We need a seal between the flat front of a spray gun's head and the air baffle that is clamped against it. The baffle is 33 mm across and the head 35. With the nozzle tight, the gap between them is 1.25 mm, fixed by other faces. An M12 nozzle thread passes through the centre.

Measured from that centre, air comes out of the head through a curved pocket at radius 11.3, 5.5 mm wide, reaching 45 degrees to each side of the top. It must pass on to three baffle holes: a 3 mm one at the top, at radius 11.3, and a 4 mm one 45 degrees to each side, at radius 9.5. The fan control's 4 mm round-ended stem comes forward through the pocket and the seal to shut the top hole. A 3 mm dowel crosses at radius 11.3, 90 degrees from the top. Air is at 4 bar. Paint thinner may reach the seal when the head is stripped. 20,000 a year.

The gap is fixed, so the seal has to give rather than set the gap. I use dense closed-cell polyethylene foam, which stands thinner, 2 mm thick. Squeezed to 1.25 mm it is compressed by 37.5%, and should press with about 1.5 MPa, well over three times the air pressure.

It is a flat shape, so a steel-rule die cuts it from sheet in one stroke. Such a die wants webs of about 3 mm. That sets the air slot: 4.3 mm wide instead of the pocket's 5.5, which leaves 3.05 mm both to the 12.2 mm centre hole and to the 33 mm rim. The slot follows the pocket's full arc, so one opening feeds all the baffle's holes. The two side holes lie 1.8 mm further in than the slot's middle, so the gasket covers about two fifths of each. That leaves some 7 mm² open in each, 14 mm² together, against 12 mm² in the nozzle's six 1.6 mm air holes that they feed. At the top the slot clears the fan control's stem by only 0.15 mm a side, so it must not be made narrower for the sake of wider webs. The dowel hole is 3.1 mm and lets the gasket go on only with its slot over the pocket or directly opposite, where the fitter sees the mistake.

The part in CadQuery (millimetres):

```python
"""Head gasket."""

import math

import cadquery as cq

GASKET_T = 2
GASKET_BORE = 12.2
GASKET_SLOT_W = 4.3
GASKET_DOWEL = 3.1
AIR_R = 11.3
AIR_SPAN = 45
BAFFLE_D = 33


def air_slot(width):
    s = math.sin(math.radians(AIR_SPAN))
    c = math.cos(math.radians(AIR_SPAN))
    outer = AIR_R + width / 2
    inner = AIR_R - width / 2
    # middle of the rounded end
    tip_x = AIR_R * s + width / 2 * c
    tip_y = AIR_R * c - width / 2 * s
    return (
        cq.Workplane("XY")
        .moveTo(-outer * s, outer * c)
        .threePointArc((0, outer), (outer * s, outer * c))
        .threePointArc((tip_x, tip_y), (inner * s, inner * c))
        .threePointArc((0, inner), (-inner * s, inner * c))
        .threePointArc((-tip_x, tip_y), (-outer * s, outer * c))
        .close()
    )


gasket = (
    cq.Workplane("XY")
    .circle(BAFFLE_D / 2)
    .circle(GASKET_BORE / 2)
    .extrude(GASKET_T)
    .cut(air_slot(GASKET_SLOT_W).extrude(GASKET_T))
    .cut(cq.Workplane("XY").center(AIR_R, 0).circle(GASKET_DOWEL / 2).extrude(GASKET_T))
)

result = gasket
```
